At the rear of a surgical instrument's rod we need a grip that the surgeon turns to screw the front end into the cervix.

The rod is an aluminium tube, Ø12 outside, with an anodised bore of 9.96 ±0.1 mm. A Ø2.5 spring pin crosses it 5 mm from its rear end, which is the datum. The pin must come out with a punch, so that the rod can be washed.

A sleeve slides on the tube, Ø16 outside with a Ø12.4 bore. Your front face, at the datum, is its rear stop.

Behind the datum the grip lies in a half-round channel of Ø16.3 in a robot's clamp, which runs on for 150 mm. Up to 75 mm of that may be used. Gloves are wet, and torque is by finger only. Ten a year.

Finger torque and a wet environment ask little of the material, so this is a plain PA12 powder print, smoothed to close its pores. It is printed lying down, which puts the tang along the layers.

The grip is Ø16, which lies freely in the channel, and 40 mm long, enough for thumb and fingers. Its front face overlaps the sleeve's end by about 1 mm all round, which makes the stop.

Wet gloves would slip on a smooth grip: at a friction of about 0.2, a pinch of 30 N would turn it with only 0.2 × 30 N × 16 mm, or 0.1 N m. So the grip has twelve lengthwise flutes, 2.4 mm wide and 0.7 mm deep, from 5 mm behind the front face to the rear end. They are cut inward, so the grip still lies in the channel and the stop stays whole.

The tang is Ø9.6. Prints vary by ±0.25 mm, so the largest is 9.85 against a smallest bore of 9.86, and still goes in by hand. That leaves 0.36 mm of play at nominal size. Over a 30 mm tang this is a tilt of about 0.7°; a short tang would wobble more. The Ø2.5 hole for the pin lies 5 mm in front of the face, and is cleared through the tube at assembly. Both ends are chamfered by 0.5 mm.

The part in FreeCAD (millimetres):

```python
"""Tail."""

import FreeCAD as App
import Part
from FreeCAD import Vector

LEAD_IN = 0.5
DOWEL_D = 2.5
TANG_D = 9.6
TANG_L = 30
TAIL_D = 16
TAIL_L = 50
TAIL_X, TAIL_PIN_X = 10, 5  # the front face, and the pin in the tang; like TAIL_L they count from 10 in front of the face, which is drawn at X = 0
FLUTES, FLUTE_D, FLUTE_DEPTH, FLUTE_START = 12, 3, 0.7, 5  # for wet gloves; 2.4 wide at the surface, and they start behind the face, which stays whole as the stop

ORIGIN = Vector(0, 0, 0)
X_AXIS = Vector(1, 0, 0)

body = Part.makeCylinder(TAIL_D / 2, TAIL_L - TAIL_X, ORIGIN, X_AXIS)
body = body.makeChamfer(LEAD_IN, [e for e in body.Edges if isinstance(e.Curve, Part.Circle)])

tang = Part.makeCylinder(TANG_D / 2, TANG_L, ORIGIN, -X_AXIS)
tang = tang.makeChamfer(LEAD_IN, [e for e in tang.Edges if e.CenterOfMass.x < -TANG_L + 0.01])

# Turned by half a flute pitch, so that the seam of the round faces falls in a flute
tail = body.fuse(tang).rotated(ORIGIN, X_AXIS, 180 / FLUTES)

pin_hole = Part.makeCylinder(DOWEL_D / 2, 2 * TANG_D, Vector(TAIL_PIN_X - TAIL_X, TANG_D, 0), Vector(0, -1, 0))
tail = tail.cut(pin_hole)

# The flutes run out at the rear end
flute = Part.makeCylinder(
    FLUTE_D / 2,
    TAIL_L - TAIL_X,
    Vector(FLUTE_START, (TAIL_D + FLUTE_D) / 2 - FLUTE_DEPTH, 0),
    X_AXIS,
)
tail = tail.cut([flute.rotated(ORIGIN, X_AXIS, (i + 0.5) * 360 / FLUTES) for i in range(FLUTES)])

result = tail.removeSplitter()
Part.show(result)
```
